Four posts join the bowed plastic cover of our autoclave's door to the flat steel liner behind it. At 300 machines that is 1,200 a year, all alike.

The liner is 2 mm thick. A 4.2 x 13 tapping screw comes through it from behind into each post, square to the liner. The cover is vacuum formed ABS with a single skin, so it has no bosses of its own and must show no screws in front.

The cover's inside is part of a cylinder of 1,297 mm radius with a horizontal axis. The posts stand 222 mm above and below its middle. There the cover is 24.9 mm from the liner's front, measured on the post's centre line, and leans 9.9° to it.

Users pull the door open by the cover with up to 30 N; assume one post takes it all. The door gets warm, and the front is wiped with ethanol every day.

The cover can't be screwed from the front, so each post is glued to it and screwed from the liner's side. I use ABS rod, the same plastic as the cover, which makes a sound glued joint. It is sawn to length and drilled, with no tooling.

The top is cut at 9.9° to lie against the bow. A flat cut is enough: across 16 mm, a radius of 1,297 mm rises only 8² / (2 x 1,297) = 0.025 mm. The post is 24.8 mm long on its centre line, which leaves 0.1 mm for glue.

A diameter of 16 mm gives 201 mm² to glue, so 30 N pulls with 0.15 MPa. It also leaves almost 6 mm of plastic round the screw, so the thread does not split it.

The pilot hole is 3.3 mm wide and 14 mm deep. The screw enters 11 mm, so it never touches the bottom, and nearly 11 mm of solid post remains under the cover.

The part in build123d (millimetres):

```python
"""Door post."""

from math import asin, degrees, sqrt
from build123d import *

X, Y, Z = Vector(1, 0, 0), Vector(0, 1, 0), Vector(0, 0, 1)
CUT = Mode.SUBTRACT


def at(x, y, z, way=Z, across=None):
    """A place whose z axis points along way."""
    return Plane((x, y, z), x_dir=across or (Y if abs(way.X) == 1 else X), z_dir=way).location


SHEET = 2
ABS_WALL = 3
BOW = 68
BOW_R = 1300
POST_D, POST_RISE, POST_PILOT = 16, 222, (3.3, 14)
HINGE_Y = -39
EYE_R = 18
LINER_Y = HINGE_Y + EYE_R + SHEET


def rod(d, z0, z1, places=(Pos(),), mode=Mode.ADD):
    with Locations(*(place * Pos(0, 0, (z0 + z1) / 2) for place in places)):
        Cylinder(d / 2, abs(z1 - z0), mode=mode)


def holes(places, d, depth=8):
    rod(d, -depth, 0, places, CUT)


def post_top(y, glue):
    """Where a post that stands on the plane y meets the inside of the bow, less a glue line."""
    r = BOW_R - ABS_WALL
    return Pos(0, 0, y + BOW - BOW_R + sqrt(r ** 2 - POST_RISE ** 2) - glue) * Rot(0, degrees(asin(POST_RISE / r)), 0)


DOOR_POST_TOP = post_top(LINER_Y - SHEET, 0.1)
top = DOOR_POST_TOP

with BuildPart() as part:
    rod(POST_D, 0, BOW)
    split(bisect_by=Plane(top), keep=Keep.BOTTOM)
    holes([at(0, 0, 0, -Z)], *POST_PILOT)

result = part.part
```
